In a robot vacuum's dust bin, a pleated paper cartridge catches the fine dust. It clogs quickly unless something in front of it holds back fluff and hair. Design that pre-filter.

- It slides down from above into a groove in the bin, in front of the cartridge. The groove is 12.2 mm deep in the direction of the air, and the cartridge takes 9 mm of that.
- The groove is 114.4 mm wide between its side walls. Its floor lies 33.5 mm below the closed lid's lip.
- The air comes through at no more than 2 kPa.
- The owner empties the bin upside down, with the lid open. The pre-filter must stay in, but come out by hand for washing.
- 60,000 a year, plus spares.

Washing rules out paper and fleece that mats, so this is a pad of open-cell foam. It passes air easily and springs back after rinsing.

The pad is 3 mm thick, which fills the groove beside the 9 mm cartridge with 0.2 mm to spare. It is 115.6 mm wide in a groove of 114.4 mm. That squeeze of 1.2 mm holds it when the bin is turned over, without a frame or clip, and also closes the gap at the side walls. A finger pulls it out.

Its height of 33.5 mm matches the room under the lid. The corners have a radius of 1 mm.

A flat outline like this is cut from sheet with a steel-rule die. The tool is cheap, and the same die cuts the spares.

The part in FreeCAD (millimetres):

```python
"""Foam filter."""

import FreeCAD as App
import Part
from FreeCAD import Vector


def about(middle, size):
    return middle - size / 2, middle + size / 2


WALL = 2
BIN_Z = (29.5, 68)
BIN_Y = 75
BIN_STEP = (124, -44)
FOAM_T = 3
BAND_SQUEEZE = 0.6


def foam_sheet(size, r, thickness):
    """A die-cut pad with rounded corners."""
    x, y = (about(0, side) for side in size)
    foam = Part.makeBox(x[1] - x[0], y[1] - y[0], thickness, Vector(x[0], y[0], 0))
    corners = [e for e in foam.Edges if e.BoundBox.ZLength > thickness / 2]
    return foam.makeFillet(r, corners)


FILTER_Y, FILTER_Z = (BIN_STEP[1] + 2.4, BIN_Y - 2.2), (BIN_Z[0] + WALL, BIN_Z[1] - 3)
FOAM_FILTER = ((FILTER_Y[1] - FILTER_Y[0] + 2 * BAND_SQUEEZE, FILTER_Z[1] - FILTER_Z[0]), 1, FOAM_T)

result = foam_sheet(*FOAM_FILTER)
Part.show(result)
```
